Design the piece that ties the floor tray of a flat-packed cabinet to its side rail at each lower corner, from underneath. Taking the body's outer corner as datum, a 20 x 20 mm post fills the corner, the rail runs along one edge and the tray along the other, and each offers M4 threads facing down, 35 and 68 mm along and 10 mm in, in nuts whose heads stand 0.5 mm below the 100 mm high underside. A sideways push on the cabinet puts up to 100 N through the corner; nothing may show beyond the body's outline or hang lower than 85 mm above the floor, and 40,000 are needed a year.

Four threads in one plane call for a flat plate. It is blanked from 1.5 mm S235, with 5 mm holes for the M4 screws. Each pair of screws is 33 mm apart, which lets the plate resist turning as well as sliding.

The legs reach 80 mm from the corner. A straight edge joins them across the inside, so the plate braces the angle. A square notch, cut to 21 mm inside the body's outer faces, clears the post, and the outer edges stay 1 mm inside the body's outline.

The outline is symmetrical about its diagonal, so the same piece fits all four corners. Its underside lies at 100 - 0.5 - 1.5 = 98 mm, well above the 85 mm limit even with screw heads. All corners have a 2 mm radius, for the die and for the powder coat.

The part in OpenSCAD (millimetres):

```openscad
// Gusset.

$fn = 96;

eps = 0.01;

TUBE = 20;
PLATE = 1.5;
SCREW_HOLE = 5;
GUSSET = 80;
GUSSET_R = 2;
GUSSET_SCREWS = [35, 68]; // from the body's corner
GUSSET_OUTLINE = [
    [TUBE + 1, 1],
    [GUSSET, 1],
    [GUSSET, TUBE],
    [TUBE, GUSSET],
    [1, GUSSET],
    [1, TUBE + 1],
    [TUBE + 1, TUBE + 1]
];

// Rounds the outer corners, then the inner ones.
module rounded(r) {
    offset(r = -r) offset(delta = r)
        offset(r = r) offset(delta = -r)
            children();
}

module gusset() {
    difference() {
        linear_extrude(height = PLATE, center = true)
            rounded(GUSSET_R)
                polygon(GUSSET_OUTLINE);

        for (d = GUSSET_SCREWS, p = [[d, TUBE / 2], [TUBE / 2, d]])
            translate(p)
                cylinder(d = SCREW_HOLE, h = PLATE + 2 * eps, center = true);
    }
}

gusset();
```
